The shaft of a drone's direct-drive motor runs in two 6 mm bearings, each 5 wide, and holds rotor and propeller. From the lower bearing's underside, the bearings fill 0 to 5 mm and 15.2 to 20.2; an aluminium rotor hub, 6 mm bore, is pressed on from 21.2 to 27.7, and a propeller with a 6 mm bore lies on it up to 34.7. Above come a 1.6 mm washer and an M6 lock nut, up to 8 mm high. An M3 screw and washer close the lower end. Lift is up to 70 N, the motor turns at up to 13,300 rpm, and propellers are changed often, outdoors. Make 2,000 a year.

Bearings, a press fit and a slip fit share one nominal 6 mm, so the shaft is turned, hardened and then ground in steps. Stainless 420 takes the hardening and stays free of rust where propellers come and go.

A collar, 8 mm across and 1 thick, separates the two worlds: its lower face rests on the upper bearing, and its upper face stops the rotor hub. The hub's seat is ground to 6.03 mm to grip; above it the shaft drops to 5.96, so a propeller slides on by hand.

The lower end stands 0.05 mm proud of the bearing. The end washer therefore clamps on the shaft and leaves the bearings that much play, while it still carries the lift. The M3 thread there is 7 mm deep.

The M6 thread starts behind a 4.6 mm relief, below the top of the propeller's hub, so the nut can always clamp. It ends 10 mm above that hub, beyond washer and nut.

The model, in OpenSCAD:

```openscad
// Motor shaft. z = 0 is the underside of the motor's base, 2.8 mm below the lower bearing's underside; the propeller's end is up.

$fn = 96;
eps = 0.01;

M3_DRILL = 2.5;
DRILL_POINT = 0.3;  // the point is 0.3 d long
TUBE_TOP = 23;
BEARING_BORE = 6;
LOWER_BEARING_Z = 2.8;
BELL_TOP = 30.5;
SHAFT_PRESS = 0.03;
COLLAR_D = 8;
COLLAR_T = 1;
END_PLAY = 0.05;
SHAFT_TAP_DEPTH = 7;
SHAFT_THREAD_Z = 36.5;
SHAFT_TOP = 47.5;
PROP_PLAY = 0.04;
SHAFT_RELIEF_D = 4.6;
SHAFT_RELIEF_L = 1.6;

HUB_Z = TUBE_TOP + COLLAR_T;
SHAFT_END = LOWER_BEARING_Z - END_PLAY;

r = BEARING_BORE / 2;
seat = (BEARING_BORE + SHAFT_PRESS) / 2;
prop = (BEARING_BORE - PROP_PLAY) / 2;
neck = SHAFT_RELIEF_D / 2;

// A blind hole with its drill point, up from z = 0.
module drilled(d, depth) {
    rotate_extrude()
        polygon([[0, -eps], [d / 2, -eps], [d / 2, depth], [0, depth + DRILL_POINT * d]]);
}

difference() {
    rotate_extrude()
        polygon([
            [0, SHAFT_END],
            [r - 0.3, SHAFT_END],
            [r, SHAFT_END + 0.3],
            [r, TUBE_TOP],
            [COLLAR_D / 2, TUBE_TOP],
            [COLLAR_D / 2, HUB_Z],
            [seat, HUB_Z],
            [seat, BELL_TOP - 0.5],
            [prop, BELL_TOP - 0.3],
            [prop, SHAFT_THREAD_Z - SHAFT_RELIEF_L],
            [neck, SHAFT_THREAD_Z - SHAFT_RELIEF_L],
            [neck, SHAFT_THREAD_Z],
            [r, SHAFT_THREAD_Z],  // M6 on top
            [r, SHAFT_TOP - 0.8],
            [r - 0.8, SHAFT_TOP],
            [0, SHAFT_TOP]
        ]);

    translate([0, 0, SHAFT_END]) {
        drilled(M3_DRILL, SHAFT_TAP_DEPTH + 1.5);

        // M3 for the end screw
        translate([0, 0, -eps])
            cylinder(d = 3, h = SHAFT_TAP_DEPTH + eps);
    }
}
```
